- Needed: 1,000,000 a year, to keep 21 contacts in register while the rest of a cable socket is built round them.
- Datum: socket mouth centre on the board's face; y inward, z up; mm.
- Contacts: 0.15 thick and 0.20 wide here, 0.50 pitch, x = −5.25 to 4.75. They run rearward at z = 2.575 to 2.725, bend down with a 0.40 outside radius, and descend at y = 8.35 to 8.5. They arrive joined on one rail, and their feet must stay level within 0.10.
- Below: another carrier. From y = 5.4 its top is z = 2.185 back to y = 6.3, then 1.795 back to y = 6.8, where it ends with a 0.40 corner radius. Forward of y = 5.4 it has four fingers, out to y = 2.35 and up to z = 2.675, grooved for these contacts.
- Under the rear part: solder feet, 0.15 high, on the board.
- Afterwards: an outer body is moulded over it, below a metal roof whose inner face is z = 3.6.
- Heat: a second moulding shot, then 260 °C reflow.

The contacts come on a rail, so moulding the carrier round the whole row fixes all 21 at once; the rail is cut off afterwards. PPS with 40% glass withstands the second shot and reflow.

A bar from y = 5.4 to 6.5 surrounds the contacts completely and grips them. Its top, at z = 3.525, stays 0.075 below the metal roof. With 0.20 contacts at 0.50 pitch, 0.30 of plastic stands between neighbours.

Behind the bar, a lower shoulder carries the contacts round their bend. Its top and rear are flush with the metal, and its corner has the same 0.40 radius, so the mould's steel can close directly on the contacts and hold them in line.

The underside copies the lower carrier's steps, and the two nest without a gap. Behind that carrier it reaches down to z = 0.845, about 0.7 above the solder feet on the board.

The part in FreeCAD (millimetres):

```python
"""Upper carrier."""

import math

import FreeCAD as App
import Part
from FreeCAD import Vector

MOUTH_H = 2.83
MOUTH_DEPTH = 4.15  # the plug's stop
TONGUE_W = 11.2
TONGUE_T = 1.08
WAYS, PITCH, ROW_OFFSET = 21, 0.5, 0.5
SHEET = 0.3
ROOF_Z = 3.9
FACE = {"A": -1, "B": 1}
STRIP, CONTACT_R = 0.15, 0.25
LEG_Y = {"A": 6.8, "B": 8.5}
NECK_W = 0.2  # narrower inside the plastic, for 85 ohms a pair
WALL = 1.25
FIT = 0.075
CLAMP_Y = {"A": 6.3, "B": 6.5}  # each carrier covers its contacts up to here
BELLY_Z = ROOF_Z - MOUTH_H - 2 * SHEET
MID_Z = (ROOF_Z + BELLY_Z) / 2
ROOT_Y = MOUTH_DEPTH + WALL
TOP_Z, BASE_Z = ROOF_Z - SHEET - FIT, BELLY_Z + SHEET + FIT
ROW_X = {row: -face * ROW_OFFSET / 2 for row, face in FACE.items()}
BLADE_Z = {row: MID_Z + face * (TONGUE_T - STRIP) / 2 for row, face in FACE.items()}


def knee_prism(width, y, z, r, corners):
    """A prism centred on x = 0, with its corner at (y, z) rounded and the other corners sharp."""
    x = -width / 2
    start, end = Vector(x, y, z - r), Vector(x, y - r, z)
    middle = Vector(x, y - r + r * math.sqrt(0.5), z - r + r * math.sqrt(0.5))
    knee = Part.Arc(start, middle, end).toShape()
    sides = Part.makePolygon([end] + [Vector(x, cy, cz) for cy, cz in corners] + [start])
    profile = Part.Wire([knee] + sides.Edges)
    return Part.Face(profile).extrude(Vector(width, 0, 0))


def contact_row(row):
    """Slots for the contacts' necks and legs, open to the outside of the knee."""
    leg, z = LEG_Y[row] - STRIP, BLADE_Z[row] - STRIP / 2
    slot = knee_prism(
        NECK_W,
        leg,
        z,
        CONTACT_R,
        [
            (MOUTH_DEPTH, z),
            (MOUTH_DEPTH, z + STRIP),
            (leg + 2 * STRIP, z + STRIP),
            (leg + 2 * STRIP, 0),
            (leg, 0),
        ],
    )
    first_x = ROW_X[row] - (WAYS - 1) * PITCH / 2
    return Part.makeCompound(
        [slot.translated(Vector(first_x + i * PITCH, 0, 0)) for i in range(WAYS)]
    )


def carrier_block(row):
    """A bar round the roots, and a shoulder that the contacts' knees and legs lie in. B nests over A."""
    top, shoulder = MID_Z if row == "A" else TOP_Z, BLADE_Z[row] + STRIP / 2
    knee_r = CONTACT_R + STRIP
    block = knee_prism(
        TONGUE_W,
        LEG_Y[row],
        shoulder,
        knee_r,
        [
            (CLAMP_Y[row], shoulder),
            (CLAMP_Y[row], top),
            (ROOT_Y, top),
            (ROOT_Y, BASE_Z),
            (LEG_Y[row], BASE_Z),
        ],
    )
    if row == "B":
        block = block.cut(carrier_block("A"))
    return block


row = "B"

result = carrier_block(row).cut(contact_row(row))
Part.show(result)
```
